This ring, 5,000 a year, is the fixed half of a crossed roller bearing that carries a robot link. Heights run from the rollers' plane, plus toward the motor.

- Rollers: 36, 5 mm diameter × 4.8 mm with 0.3 mm chamfers, on a 70 mm circle, leaning 45° alternately. The worst presses with 540 N.
- Outer ring: 71 mm bore, in one piece, so the rollers must enter through your ring. A plug can close the way in; 3 × 12 mm dowels are in stock.
- Lip seal for a 68 mm shaft, from +5.7 to +10.7.
- Flexspline: its 51.1 mm teeth pass through the bore at assembly; its diaphragm stays at -6.5.
- Internal gear: seats at +12 with a 53.99 mm pilot, 2.5 mm long. M3 screws on a 62 mm circle reach up to 6 mm in: sixteen at 22.5° pitch and four more, 90° apart, midway between them.

Rolling contact at about 1,480 MPa calls for 100Cr6 at 60 HRC. The ring is forged, then turned, drilled and tapped soft, because only grinding and honing follow hardening. A 1 mm relief at the foot of the V race gives the wheel room to run out.

A roller measures 6.5 mm across its chamfered corners, so the loading hole is 7 mm, centred on the race. The dowel runs parallel to the axis, through the plug and into the ring on both sides. The 380 N radial share of the roller load puts 27 MPa on it. The race is ground with the plug pinned in, so both flanks continue across it.

A 51.6 mm bore lets the teeth through with 0.25 mm a side. The 69 mm outside leaves 1 mm to the outer ring and steps down to the 68 mm seal land.

The part in CadQuery (millimetres):

```python
"""Bearing inner ring. Race, seal land, the circular spline's seat and threads, and the loading hole with its pin's seat

z = 0 is the face toward the flexspline's diaphragm and +z points to the motor, so the rollers' plane lies at z = 5.5.
The circular spline is the internal gear; the brim is the flexspline's flange, and INNER_DEPTH and RACE_DEPTH run from its outer face.
"""

import math
import cadquery as cq

EDGE = 0.3  # usual chamfer
DRILL_POINT = 140
TAP_PITCH = {3: 0.5, 4: 0.7}
SCREW = 3
BRIM_T = 3
RING_W = 17.5
RING_GAP = 1  # between the rings, and from the diaphragm to the inner ring
INNER_DEPTH = BRIM_T + RING_GAP
RACE_PCD = 70
RACE_DEPTH = 9.5
ROLLER_D = 5
RACE_PLAY = 0.01  # as drawn; both races are gauged, and rollers of the matching size take it up
VEE = (ROLLER_D + RACE_PLAY) / math.sqrt(2)  # from the rollers' circle to the apex of either groove
RELIEF_W = 1  # grinding relief, as deep as the apex
INNER_OD = RACE_PCD - RING_GAP
INNER_BORE, INNER_BORE_L = 51.6, 13
PILOT_D = 54
SEAL_D = 68
LAND_FROM = 10.5  # where the seal's land begins on the inner ring
SEAL_LEAD = 0.8
THREAD_DEPTH, TAP_DRILL_DEPTH = 6.6, 8.1  # blind M3 holes in both rings
PLUG_Z = RACE_DEPTH - INNER_DEPTH
PLUG_D = 7
PIN_D, PIN_L, PIN_R = 3, 12, 28.6  # ISO 8734
PIN_SEAT, PIN_DRILL_D, PIN_DRILL_DEPTH = PIN_L + 0.2, 2.8, PIN_L + 0.8
SPLINE_PCD = 62
SPLINE_HOLE_ANGLES = [(k + 0.5) * 360 / 16 for k in range(16)]
SPLINE_SCREW_ANGLES = [quarter + 45 for quarter in range(0, 360, 90)]


def polar(radius, angle, centre=(0, 0)):
    return (centre[0] + radius * math.cos(math.radians(angle)), centre[1] + radius * math.sin(math.radians(angle)))


def bolt_circle(diameter, angles):
    return [polar(diameter / 2, a) for a in angles]


def tapped_hole(thread, depth, drill_depth, mouth):
    """What countersink, tap and drill take out, from z = 0 downward."""
    major, core = thread / 2, (thread - TAP_PITCH[thread]) / 2
    point = core / math.tan(math.radians(DRILL_POINT / 2))
    rim = [(mouth / 2, 0), (major, major - mouth / 2)] if mouth > thread else [(major, 0)]
    return (
        cq.Workplane("XZ")
        .polyline([(0, 0), (0, -drill_depth - point), (core, -drill_depth), (core, -depth), (major, -depth), *rim[::-1]])
        .close()
        .revolve(360, (0, 0, 0), (0, 1, 0))
    )


def race(side, z, land):
    """A V groove with its relief, from the brim's side to the motor's; side is 1 in the outer ring and -1 in the inner."""
    apex = RACE_PCD / 2 + side * VEE
    mouth, neck = abs(apex - land), apex - side * RELIEF_W / 2
    return [(land, z - mouth), (neck, z - RELIEF_W / 2), (apex, z - RELIEF_W / 2), (apex, z + RELIEF_W / 2), (neck, z + RELIEF_W / 2), (land, z + mouth)]


rim, land, bore, seat = INNER_OD / 2, SEAL_D / 2, INNER_BORE / 2, PILOT_D / 2
pin, drill = PIN_D / 2, PIN_DRILL_D / 2

ring = (
    cq.Workplane("XZ")
    .polyline([
        (bore + EDGE, 0), (rim - EDGE, 0), (rim, EDGE), *race(-1, PLUG_Z, rim), (rim, LAND_FROM - (rim - land)), (land, LAND_FROM),
        (land, RING_W - SEAL_LEAD), (land - EDGE, RING_W), (seat + EDGE, RING_W), (seat, RING_W - EDGE),
        (seat, INNER_BORE_L + seat - bore), (bore, INNER_BORE_L), (bore, EDGE),
    ])
    .close()
    .revolve(360, (0, 0, 0), (0, 1, 0))
)

thread = tapped_hole(SCREW, THREAD_DEPTH, TAP_DRILL_DEPTH, SCREW + EDGE).val()
threads = (
    cq.Workplane("XY", origin=(0, 0, RING_W))
    .pushPoints(bolt_circle(SPLINE_PCD, SPLINE_HOLE_ANGLES + SPLINE_SCREW_ANGLES))
    .eachpoint(lambda loc: thread.moved(loc), useLocalCoordinates=True)
)

loading_hole = cq.Workplane("YZ", origin=(0, 0, PLUG_Z)).circle(PLUG_D / 2).extrude(RACE_PCD / 2)

pin_hole = (
    cq.Workplane("XZ", origin=(PIN_R, 0, 0))
    .polyline([(0, 0), (pin + EDGE, 0), (pin, EDGE), (pin, PIN_SEAT), (drill, PIN_SEAT), (drill, PIN_DRILL_DEPTH), (0, PIN_DRILL_DEPTH)])
    .close()
    .revolve(360, (0, 0, 0), (0, 1, 0))
)

result = ring.cut(threads).cut(loading_hole).cut(pin_hole)
```
